Nose of a pipette: holds tip, seal and piston. Depths are below the handle's floor; mm.

- Floor: 2 thick, hole 11.2. Above it an M11 × 0.75 female thread, free for 8.
- Tip: mouth at depth 100, bore 5.2, narrowing 0.07 per mm; seats 7 deep, airtight, fitted with 20 N.
- Piston 1.62, reaching depth 67.5; little air round it.
- Seal: bush 2.65 across, 1.25 long, under a 5.0 flange 0.8 thick; foot at depth 52. O-ring 2.5 × 1 round it, to be squeezed 15–25%.
- Sleeve on the seal: 5.3 across, narrowing to 4.85 at its foot, with a 6.4 flange from depth 27 to 28.5. On it a spring, 6 across, and a 6.4 piston flange.
- Ejector sleeve outside: bore 5.8 at depth 98, 10.1 at depth 34; slides 6 down.
- Unscrews downward through a 13.1 bore, with a spanner.
- Sample vapour, ethanol, 121 °C steam; 50,000 yearly.

Vapour, ethanol and steam all reach this part, so it is PVDF, moulded. The mould parts on the flange, which leaves the tip's cone without a seam.

The cone is 4.75 mm at its end and widens 0.07 per mm. Seven millimetres up it is 5.24, a press of 0.04 in the tip's 5.2 mouth. A 13 mm flange bears under the floor and still passes the 13.1 bore. At 20 N it sees 0.6 MPa.

Inside, steps follow the parts. The gland is 4.25 across, so the O-ring's 1 mm cord is squeezed to (4.25 − 2.65)/2 = 0.8, or 20%. Above it the bore is 5.2 to 5.6 for the sleeve, then 6.8 to 7.6 for spring and flanges.

The air channel narrows from 2.5 at both ends to a 2.0 waist, where two core pins meet. It clears the piston and keeps the air small.

A hexagon, 8.5 across flats at its top, takes the spanner and leaves a wall of about 1.5.

CAD program (CadQuery, mm):

```python
"""Shaft. Heights count up from the handle's foot. The underside of the handle's floor, where the brief's depths start, is at 7."""

import math

import cadquery as cq

DRAFT = 0.6
FLOOR_H = 9
FLOOR_T = 2
SHAFT_THREAD = 11
CONE_H, CONE_D, CONE_L, CONE_TAPER = -100, 4.75, 10, 0.07  # tip cone 200
SHAFT_TOP, SHAFT_FLANGE_D, CUP_H, CUP_BORE, SEAT_H, SEAT_D, WAIST_H, AIR_D = 16.5, 13, -22, 6.8, -45, 5.2, -73, 2
FLATS_H, FLATS = -25, 8.5  # a hexagon to turn the shaft by
BUSH_L = 1.25
GLAND_D = 4.25


def turn(*points):
    """Revolves an outline of (diameter, height) about z."""
    outline = cq.Workplane("XZ").polyline([(d / 2, h) for d, h in points]).close()
    return outline.revolve(360, (0, 0), (0, 1))


under = FLOOR_H - FLOOR_T
shaft = turn(
    (AIR_D + 0.5, CONE_H), (CONE_D, CONE_H), (CONE_D + CONE_TAPER * CONE_L, CONE_H + CONE_L), (8.2, SEAT_H), (9.6, CUP_H - 1.5), (10.6, under - 2),
    (SHAFT_FLANGE_D, under - 2), (SHAFT_FLANGE_D, under), (SHAFT_THREAD, under), (SHAFT_THREAD, SHAFT_TOP),
    (CUP_BORE + 0.8, SHAFT_TOP), (CUP_BORE, CUP_H), (SEAT_D + 0.4, CUP_H), (SEAT_D, SEAT_H + BUSH_L + 2), (SEAT_D, SEAT_H + BUSH_L),
    (GLAND_D + 0.3, SEAT_H + BUSH_L), (GLAND_D, SEAT_H + BUSH_L - 0.3), (GLAND_D, SEAT_H), (AIR_D + 0.5, SEAT_H), (AIR_D, WAIST_H),
)

flats_l = FLATS_H - WAIST_H
flats_end = FLATS - 2 * flats_l * math.tan(math.radians(DRAFT))
across_corners = 1 / math.cos(math.pi / 6)
hexagon = (
    cq.Workplane("XY", origin=(0, 0, WAIST_H))
    .polygon(6, flats_end * across_corners)
    .workplane(offset=flats_l)
    .polygon(6, FLATS * across_corners)
    .loft(ruled=True)
)
around = cq.Workplane("XY", origin=(0, 0, WAIST_H)).circle(SHAFT_FLANGE_D / 2).extrude(flats_l).cut(hexagon)

result = shaft.cut(around)
```
